A front wheel's knuckle swings about this pin, 28° one way and 22° the other, on a classroom rover with two such pins; that makes 1,000 a year. Heights count from the top of the lower plate, which is 3 mm thick and has a 6.0 mm reamed hole. The upper plate's underside is at 43 mm; it is also 3 mm thick, with an 8.0 mm hole. Between them, two ball bearings of 8 mm bore have their outermost faces at 7.9 and 35.1 mm, with inner rings 10.6 mm and outer-ring bores 14 mm in diameter. A loose spacer fills the space above. The worst bump is 120 N upward, 68 mm to the side of the pin. The pin must not turn while it is tightened.

The bump gives 120 N x 68 mm = 8.2 N m, which the two plates hold as a couple of about 180 N. At the upper bearing, 12 mm from the plate's middle, an 8 mm pin then sees 2.1 N m, or 42 MPa.

Strength is therefore easy, and I choose 303 stainless because it turns cleanly and needs no coating on the bearing journal. A 12 mm collar, 7.9 mm high, carries the lower inner ring and stays clear of the outer one.

Below the collar, a 5.94 mm spigot enters the lower plate by 2.5 mm. It is 0.5 mm shorter than the plate is thick, so a screw with a washer pulls the collar down tight. The 7.94 mm head ends flush with the upper plate. Both ends are tapped M4. Two flats, 10 mm apart, are milled on the collar for a spanner.

The part in CadQuery (millimetres):

```python
"""Kingpin. z = 0 is the collar's face on the lower deck; the top end is flush with the kingpin plate."""

import cadquery as cq

PLATE = 3
CLEARANCE = 38
LOWER_TOP = CLEARANCE + PLATE
EDGE, BREAK = 0.5, 0.3  # lead-ins
F688 = (8, 16, 5, 18, 1.1, 10.6, 14)
PILLAR_L = 20
RAIL_PLATE_Z = LOWER_TOP + PILLAR_L
RAIL_Z = RAIL_PLATE_Z + PLATE
KINGPIN_PLATE_Z = RAIL_Z + PILLAR_L
KNUCKLE_H = 25
KINGPIN_L = KINGPIN_PLATE_Z - LOWER_TOP
COLLAR_D = 12
COLLAR_L = (KINGPIN_L - KNUCKLE_H) / 2 - F688[4]
COLLAR_FLATS, COLLAR_FLATS_L = 10, 5  # for a spanner
SPIGOT_SEAT, SPIGOT_L, SPIGOT_PLAY = 6, 2.5, 0.06  # each end of a kingpin stands in a reamed hole
KINGPIN_TOP = KINGPIN_L + PLATE
END_TAP = 11  # depth of the M4 hole in each end


def kingpin_outside():
    r, collar, foot, head = F688[0] / 2, COLLAR_D / 2, (SPIGOT_SEAT - SPIGOT_PLAY) / 2, (F688[0] - SPIGOT_PLAY) / 2
    return [(foot - BREAK, -SPIGOT_L), (foot, BREAK - SPIGOT_L), (foot, 0), (collar - EDGE, 0), (collar, EDGE), (collar, COLLAR_L),
            (r, COLLAR_L), (r, KINGPIN_L - EDGE), (head, KINGPIN_L - BREAK), (head, KINGPIN_TOP - BREAK), (head - BREAK, KINGPIN_TOP)]


flats = (
    cq.Workplane("XY")
    .rarray(1, COLLAR_FLATS + COLLAR_D, 1, 2)
    .box(COLLAR_D, COLLAR_D, COLLAR_FLATS_L, centered=(True, True, False))
)

pin = (
    cq.Workplane("XZ")
    .polyline([(0, -SPIGOT_L), *kingpin_outside(), (0, KINGPIN_TOP)])
    .close()
    .revolve(360, (0, 0), (0, 1))
    .faces("<Z").workplane().hole(4, END_TAP)  # M4
    .faces(">Z").workplane().hole(4, END_TAP)  # M4
    .cut(flats)
)

result = pin
```
